We need the link between a ball nut and a rocker in a powered ankle: 500 a year, light, and splashed now and then.

Take the rocker's pin axis as zero and measure up along the screw. The nut's lower face sits at 33.5 mm. The nut is 22 mm in diameter, and below that face it has an M18 × 1 thread 8 mm long. The 12 mm screw turns inside at up to 5,900 rpm, and its tip comes down to 15.0 at the hardest stop. A bellows grips a 22 mm round just under the nut's face.

At the bottom, a bush of 12 × 14 × 15 mm runs on the pin in a fork 15.2 wide, whose cheeks are rounded to 10 mm about the pin. The fork swings between 81 and 103 degrees to the screw. The link pulls 3.6 kN at every step and pushes 1.4 kN at heel strike.

Nut and bellows both ask for 22 mm outside, so the ram is a round bar of that size in aluminium 7075, turned from both ends. From the top it has the M18 × 1 thread, 9.5 mm deep for the nut's 8, then a 13 mm bore that clears the spinning screw by 0.5 mm all round. The bore ends 14.5 mm above the pin, 0.5 mm below the lowest place of the screw's tip, and leaves 7.5 mm of metal over the eye.

The lower end is a half ball of 11 mm radius with two flats, 14.4 mm apart. The bush stands 0.3 mm proud of each and takes the side contact in the fork. The flats run up to 12.5 mm, where the full round clears the fork's cheeks through their swing.

Beside the 14 mm eye the section is 91 mm², so 3.6 kN give about 40 MPa. The threaded wall sees less.

The part in CadQuery (millimetres):

```python
"""Ram. A tube on the ball nut that ends in a rod eye."""

import math
import cadquery as cq


def sin(angle):
    return math.sin(math.radians(angle))


def cos(angle):
    return math.cos(math.radians(angle))


def polar(radius, angle, centre=(0, 0)):
    return centre[0] + radius * cos(angle), centre[1] + radius * sin(angle)


LEVER, LEVER_DROP = 37.5, 5
TRUNNION = (-31.5, 72)
RAM_PIN = polar(LEVER, 180 + LEVER_DROP)
DRIVE_LENGTH = math.dist(TRUNNION, RAM_PIN)
PIN_BUSH_D = 14
NUT_TOP, NUT_D, NUT_BODY, NUT_THREAD, NUT_NOSE = -24, 22, 18, 18, 8
RAM_TOP = DRIVE_LENGTH + NUT_TOP - NUT_BODY
EYE_RADIUS = NUT_D / 2
EYE_WIDTH, EYE_FLATS, RAM_BORE, RAM_FLOOR, RAM_SOCKET = 14.4, 12.5, 13, 14.5, 11.5

flats = (
    cq.Workplane("XY", origin=(0, 0, EYE_FLATS - 15))
    .pushPoints([(side * (EYE_WIDTH / 2 + EYE_RADIUS), 0) for side in (1, -1)])
    .box(2 * EYE_RADIUS, NUT_D, 30)
)
pin_hole = cq.Workplane("YZ").circle(PIN_BUSH_D / 2).extrude(EYE_WIDTH / 2, both=True)

part = (
    cq.Workplane("XY")
    .circle(EYE_RADIUS)
    .extrude(RAM_TOP)
    .union(cq.Workplane("XY").sphere(EYE_RADIUS, angle2=0))
    .faces(">Z").workplane(origin=(0, 0, RAM_TOP))
    .hole(NUT_THREAD, NUT_NOSE + 1.5)
    .faces(">Z").workplane(origin=(0, 0, RAM_TOP))
    .hole(NUT_THREAD - 1, RAM_SOCKET)
    .faces(">Z").workplane(origin=(0, 0, RAM_TOP))
    .hole(RAM_BORE, RAM_TOP - RAM_FLOOR)
    .cut(flats)
    .cut(pin_hole)
)

result = part
```
